Datum: the middle of the wrist axis; x forward, y left, in mm.
- Upper plate of the clamp that holds a robot arm's gripper between two forearm plates, 21.75 apart inside.
- Under it lies the gripper's 3 thick tongue, and under that a lower plate. Two M3 screws at x −4.5 and 12, y 0, come down from above and hold in the lower plate.
- On the right, centred at y −6.125, a 3 thick post passes up through it. Its stem fills x −4.5 to 4.5; below this plate its foot runs from x −7 to 11 and must be held down. The post goes in from below, and its head is 10.8 across.
- On the left, at y 6.125, a 3 thick cheek passes through, x −4.5 to 4.5.
- A pull on the post's head tries to rock it rearward with 0.03 N m.
- Finger teeth start at x 21.6; the forearm's web stays 22 behind the axis.
- 400 a year.

Two demands meet at the post: its 10.8 mm head must come up through the plate, yet its foot must stay underneath. A slot of 11.7 x 3.2 mm, from x −4.6 to 7.1, does both. The head passes, and once the post is upright the foot still reaches 3.9 mm under the plate at the front and 2.4 mm at the rear. As the post is pulled rearward, the front overlap holds its foot down with 0.03 / 0.015 = 2 N, while the rear of the foot bears on the lower plate about 15 mm behind. The cheek needs no such passage, and gets a 9.2 x 3.2 mm slot.

The plate is 21.25 mm wide, which leaves 0.25 mm to each forearm plate. Its 29 mm length covers both screws and ends 5 mm short of the finger teeth.

The screw holes are 3.2 mm, so the screws run free here and draw the stack together. Laser-cut 3 mm MDF is ample for forces of this size.

CAD program (FreeCAD, mm):

```python
"""Socket top. z = 0 is its underside, 1.5 above the wrist axis."""

import FreeCAD as App
import Part
from FreeCAD import Vector

T = 3                                   # sheet
PLAY = 0.2                              # of a tab in its slot
GAP = 0.25                              # between two links on one pivot
CLEAR = 3.2
EAR_Z = 15.8
EAR_T = 2.5
EAR_TOP = EAR_Z + EAR_T
HORN_Z = 29.8
HORN_REACH = HORN_Z - EAR_TOP           # from a side servo's mounting face to the arm of its horn
WALL_OUT = 24
LAYER = T + GAP
Y_UPPER_R = -WALL_OUT + HORN_REACH - T
Y_FORE_R = Y_UPPER_R - LAYER            # right face of the right forearm plate
Y_CRANK = WALL_OUT - HORN_REACH
Y_ROD = Y_CRANK - LAYER
Y_FORE_L = Y_ROD - LAYER
Y_MID = (Y_FORE_R + T + Y_FORE_L) / 2   # middle of forearm and hand
FORE_HALF = Y_FORE_L - Y_MID
SOCKET_X, SOCKET_SCREWS = (-12.5, 16.5), (-4.5, 12)
SOCKET_HALF = FORE_HALF - GAP
CHEEK_Y = SOCKET_HALF - 1.5 * T         # middle of the post and of the cheek
CHEEK_TAB = 4.5
POST_SLOT = 7


def holes(d, *points):
    return [Part.makeCylinder(d / 2, T, Vector(x, y, 0)) for x, y in points]


def slots(length, width, *points, play=PLAY):
    """Windows for tabs of this size."""
    l, w = length + play, width + play
    return [Part.makeBox(l, w, T, Vector(x - l / 2, y - w / 2, 0)) for x, y in points]


post_front = POST_SLOT
screw_hole = CLEAR

part = Part.makeBox(SOCKET_X[1] - SOCKET_X[0], 2 * SOCKET_HALF, T,
                    Vector(SOCKET_X[0], -SOCKET_HALF, 0))
corners = [e for e in part.Edges if abs(e.CenterOfMass.z - T / 2) < 0.01]
part = part.makeFillet(3, corners)

cutters = slots(CHEEK_TAB + post_front, T, ((post_front - CHEEK_TAB) / 2, -CHEEK_Y))
cutters += slots(2 * CHEEK_TAB, T, (0, CHEEK_Y))
cutters += holes(screw_hole, *[(x, 0) for x in SOCKET_SCREWS])

result = part.cut(cutters)
Part.show(result)
```
